- Shows type, serial number and highest air pressure on a small air gripper. The marking itself is a separate job.
- It goes on an anodised aluminium cylinder, 46 mm across and 52.7 mm high. Between two raised ribs, 27.8 mm of the curve is free.
- Oil mist and wiping, 5 to 80 °C.
- It must stay down at its edges for the machine's life.
- 600 a year.

Polyester film stands oil and 80 °C, and at 0.2 mm it bends round a 23 mm radius without a forming step. An adhesive back holds it, so the cylinder needs no holes.

The label measures 25.4 mm round the curve and 40 mm along the cylinder. That leaves 1.2 mm to the ribs on each side, so no edge climbs a rib and lifts. The corners are rounded to 1 mm, because sharp ones peel first when the cylinder is wiped.

At 600 a year it is laser-cut from sheet, which needs no die.

The part in OpenSCAD (millimetres):

```openscad
// Label. Blank film, bent round the barrel on its -Y side.

$fn = 360;

BARREL_D = 46;
LABEL_W = 25.4;
LABEL_H = 40;
LABEL_T = 0.2;
LABEL_R = 1;
LABEL_ARC = 2 * LABEL_W / BARREL_D * 180 / PI;

eps = 0.01;

// Waste outside a rounded corner at the origin
module corner() {
    difference() {
        translate([-eps, -eps]) square(LABEL_R + eps);
        translate([LABEL_R, LABEL_R]) circle(LABEL_R);
    }
}

difference() {
    rotate([0, 0, -90 - LABEL_ARC / 2])
        rotate_extrude(angle = LABEL_ARC)
            translate([BARREL_D / 2, 0])
                square([LABEL_T, LABEL_H]);

    // Rounded corners, cut square to the film at each end
    for (side = [0, 1], top = [0, 1])
        mirror([side, 0, 0])
            rotate([0, 0, -90 - LABEL_ARC / 2])
                translate([BARREL_D / 2 - 1, 0, top * LABEL_H])
                    mirror([0, 0, top])
                        rotate([90, 0, 90])
                            linear_extrude(LABEL_T + 2)
                                corner();
}
```
